Two microswitches under a breaker truck report its test and service positions, 200 mm apart, and this part has to press each of them as it travels past on a steel bar. The bar's side face is at x 46, with its edges at z 11 and z 31 and an M3 thread at z 16 (x from the truck's middle, z up from the wheel flanges); the switch plungers move along x at z 26, their free tips at x 48.2, and they switch after 1.2 mm and allow 2.2 mm. Above the bar runs a plastic rail with a groove from x 45.9 to 50.1 and up to z 38, and an interlock bolt's nose stands at x 51; nobody greases this place, and 1,500 trucks a year need one each.

Between switching and the plunger's end there is only 1 mm, so the cam's thickness matters most. At 4 mm it presses the plunger to x 50, which is 1.8 mm of stroke: 0.6 mm past switching and 0.4 mm short of the end. It also clears the bolt by 1 mm.

The crest is 8 mm long, so the truck need not stop exactly. Flanks that rise 3 mm in 9 mm lift the plunger gently from either direction.

One countersunk M3 screw holds it, 10 mm below the plungers' track, so they never run over the hole. A single screw would let the cam turn. Its top therefore reaches z 37, into the rail's groove, whose roof, 1 mm above, stops it after 5 degrees; at the plungers the crest has then shifted by only 0.8 mm. The groove's walls lead it past the switches with 0.1 mm on each side.

Acetal slides on plunger and rail without grease. The section is the same over the whole 26 mm height, so I saw the pieces from bevelled strip. A year's need is 1,500 x 26 mm = 39 m, which would not pay for a mould.

The model, in FreeCAD:

```python
"""Position cam. The origin lies on the bar's side face (x 46), at the bar's lower edge (z 11), below the middle of the crest."""

import FreeCAD as App
import Part
from FreeCAD import Vector

X = Vector(1, 0, 0)
BAR_LOW = 11
POSITION_CAM_H = 4
POSITION_CAM_TOP = 37
POSITION_SCREW_Z = 16
POSITION_CAM = [(0, -13), (1, -13), (POSITION_CAM_H, -4), (POSITION_CAM_H, 4), (1, 13), (0, 13)]

corners = [Vector(x, y, 0) for x, y in POSITION_CAM]
profile = Part.Face(Part.makePolygon(corners + corners[:1]))
cam = profile.extrude(Vector(0, 0, POSITION_CAM_TOP - BAR_LOW))

# Countersunk screw hole, 90 degrees
screw = Vector(POSITION_CAM_H, 0, POSITION_SCREW_Z - BAR_LOW)
cam = cam.cut(Part.makeCylinder(1.7, POSITION_CAM_H + 1, screw, -X))
cam = cam.cut(Part.makeCone(3.36, 0, 3.36, screw, -X))

result = cam
Part.show(result)
```
